A lifting column runs on four of these inside the channels of a mast, which makes 1,600 a year. Measure outward from the face of the channel's web. The flanges are 64.2 mm apart and reach out to 30 mm; rolled channel may have inner faces that taper 1 in 6 and a rounded root. A 6202 ball bearing, 35 mm in diameter, sits on a fixed axle between 18 and 29 mm. A guide button that rubs on the web has a spigot of 30.1 mm diameter, 10 mm long, and goes into the roller's inner side; its head takes the first 2.5 mm, including play. Each roller carries about 470 N across its axle. Play between the flanges should stay between 0.3 and 1 mm.

The roller is turned from C45 bar and zinc plated. A diameter of 63.3 mm leaves 0.9 mm of play between the flanges.

It is 27 mm wide, from 2.5 to 29.5 mm. The outer 10 mm of the tread is cylindrical and lies over the bearing, so the load hardly tilts it. The inner 17 mm is coned at 1 in 6 to clear a rolled flange's taper, and a 3 mm chamfer clears the root.

The outer ring turns under a load that stays in one direction, so it must sit tight or it would creep. Its seat is bored to 34.98 mm and is 11.5 mm deep, which sinks the bearing 0.5 mm below the face. A bore of 30 mm continues inward. It leaves a lip that stops the ring and gives the button's spigot its press fit. A 0.8 mm chamfer leads the bearing in.

The model, in OpenSCAD:

```openscad
/*
Roller. It stands on the face that looks toward the mast's web, 2.5 mm from the web's face.

ROLLER_Y and BEARING_Y are measured from the back of the web, 6 mm behind that face.
*/

$fn = 96;

ROLLER_D = 63.3;
ROLLER_W = 27;
ROLLER_Y = 8.5;
ROLLER_CHAMFER = 3;
CONE_L = 17;
CONE_SLOPE = 1 / 6;  // the tread follows the flange of a rolled 3 inch channel, ASTM A6
BEARING_Y = 24;
SEAT_D = 34.98;
LIP_D = 30;
LEAD_IN = 0.8;

module roller() {
    foot_r = ROLLER_D / 2 - CONE_L * CONE_SLOPE;
    cone_angle = atan(CONE_SLOPE);
    seat_z = BEARING_Y - ROLLER_Y;

    rotate_extrude()
        polygon([
            [LIP_D / 2, 0],
            // clears the channel's root
            [foot_r - ROLLER_CHAMFER, 0],
            [foot_r + ROLLER_CHAMFER * sin(cone_angle), ROLLER_CHAMFER * cos(cone_angle)],
            [ROLLER_D / 2, CONE_L],
            [ROLLER_D / 2, ROLLER_W - LEAD_IN],
            [ROLLER_D / 2 - LEAD_IN, ROLLER_W],
            [SEAT_D / 2 + LEAD_IN, ROLLER_W],
            [SEAT_D / 2, ROLLER_W - LEAD_IN],
            [SEAT_D / 2, seat_z],
            [LIP_D / 2, seat_z],
        ]);
}

roller();
```
